- This piece holds one motor of a racing quadcopter out from the hub. Four are needed per craft, 4,000 a year, preferably all the same.
- Datum: the craft's centre, x outward along the arm.
- Root: lies on a flat hub plate, with neighbours at right angles on both sides in the same plane. M3 screws pass at (21.6, 0) and (22.3, -8.8), M2 screws at (27.2, ±6.8). On two of the four arms the second M3 screw is at +8.8 instead.
- Motor: axis at x = 97.5, four M3 screws in a cross at 45° to the arm, one pair 16 apart and the other 19. A 6 mm clip and the shaft's end reach up to 2.2 below the motor's face.
- A guard encloses the tip; inside, it is 29.8 wide and reaches 15.3 beyond the motor's axis.
- Load: 10 N upward at the motor.
- Crashes are frequent, so a spare must be cheap.

One shape serves all four places if two arms are turned over. That puts the second M3 hole on the other side, but it also swaps the motor's 16 and 19 mm pairs. The motor holes are therefore slots, 3.2 mm wide with 1.5 mm between end centres, which take either pair.

Phenolic laminate is chosen for price and routed from 3.5 mm sheet. At the M2 screws the moment is 10 x 70.3 = 703 N mm. The arm is 20.6 mm wide there, less two 2.2 mm holes, which gives 21 MPa against roughly 100 MPa. It is not stiff: it bends by about 2.8 mm at full load.

The beam is 16.5 mm wide and flares to the root in a large arc. The root is a 90° wedge, cut off blunt 6 mm from the craft's centre, and leaves 0.2 mm to each neighbour. The head follows the guard's inside with 0.15 mm of play, and a 7.5 mm hole clears the clip.

CAD program (OpenSCAD, mm):

```openscad
// Arm. Along x from the craft's centre. The right front and left rear arms are turned over.

$fn = 96;

M2_CLEAR = 2.2;
M3_CLEAR = 3.2;
DIAGONAL = 195;
REACH = DIAGONAL / 2;
ARM_T = 3.5;
ARM_W = 16.5;
WAIST = 24;  // centre to the edge, at the seam between two arms
WAIST_R = (WAIST / sqrt(2) - ARM_W / 2) / (1 - 1 / sqrt(2));
SEAM = 0.2;
ARM_ROOT = 6;  // centre to the blunt point of an arm
ARM_SCREW = [24, 14.4];  // mirrored about both axes and both diagonals
STANDOFF_AT = [22, 9.5];
CLIP_HOLE = 7.5;  // room in the arm for the shaft's clip
GUARD_WALL = 1.4;
GUARD_PLAN = [[16.7, 7.3], [9, 16.3], [-6.3, 16.3], [-15.2, 10.3]];
GUARD_CORNER = 6;
GUARD_PLAY = 0.15;
GUARD_BLEND = 2;  // fillet between the beam and the motor end
MOTOR_CLOCK = 45;  // the screw cross stands at this angle to the arm
MOTOR_HOLES = [[8, 0], [0, 9.5], [-8, 0], [0, -9.5]];  // standard 16 x 19 M3 motor foot
STACK = 30.5;
eps = 0.01;

function both_sides(half) = concat(
    half,
    [for (i = [len(half) - 1 : -1 : 0]) [half[i][0], -half[i][1]]]
);

// A beam along x, widened toward the centre where it meets its neighbours.
module waisted_beam() {
    arc = (WAIST + WAIST_R) / sqrt(2);
    translate([0, -ARM_W / 2]) square([REACH, ARM_W]);
    difference() {
        square(2 * arc, center = true);
        for (sx = [-1, 1], sy = [-1, 1])
            translate([sx * arc, sy * arc]) circle(WAIST_R, $fn = 192);
    }
}

// The guard's faceted outline; its last facets run on toward the hub.
module guard_plan(inset) {
    half = [
        GUARD_PLAN[0], GUARD_PLAN[1], GUARD_PLAN[2],
        2 * GUARD_PLAN[3] - GUARD_PLAN[2]
    ];
    offset(r = GUARD_CORNER - inset) offset(delta = -GUARD_CORNER)
        polygon(both_sides(half));
}

module outline() {
    gap = SEAM / sqrt(2);
    offset(r = -GUARD_BLEND) offset(delta = GUARD_BLEND) union() {
        intersection() {
            waisted_beam();
            polygon([
                [ARM_ROOT, gap - ARM_ROOT], [REACH, gap - REACH],
                [REACH, REACH - gap], [ARM_ROOT, ARM_ROOT - gap]
            ]);
        }
        translate([REACH, 0]) guard_plan(GUARD_WALL + GUARD_PLAY);
    }
}

module holes() {
    translate([REACH, 0]) {
        circle(d = CLIP_HOLE);
        for (i = [0 : 3])
            rotate(MOTOR_CLOCK + 90 * i) hull()
                for (x = [MOTOR_HOLES[0][0], MOTOR_HOLES[1][1]])
                    translate([x, 0]) circle(d = M3_CLEAR);
    }
    rotate(-45) {
        for (p = [[STACK / 2, STACK / 2], STANDOFF_AT])
            translate(p) circle(d = M3_CLEAR);
        for (p = [ARM_SCREW, [ARM_SCREW[1], ARM_SCREW[0]]])
            translate(p) circle(d = M2_CLEAR);
    }
}

difference() {
    linear_extrude(ARM_T) outline();
    translate([0, 0, -eps]) linear_extrude(ARM_T + 2 * eps) holes();
}
```
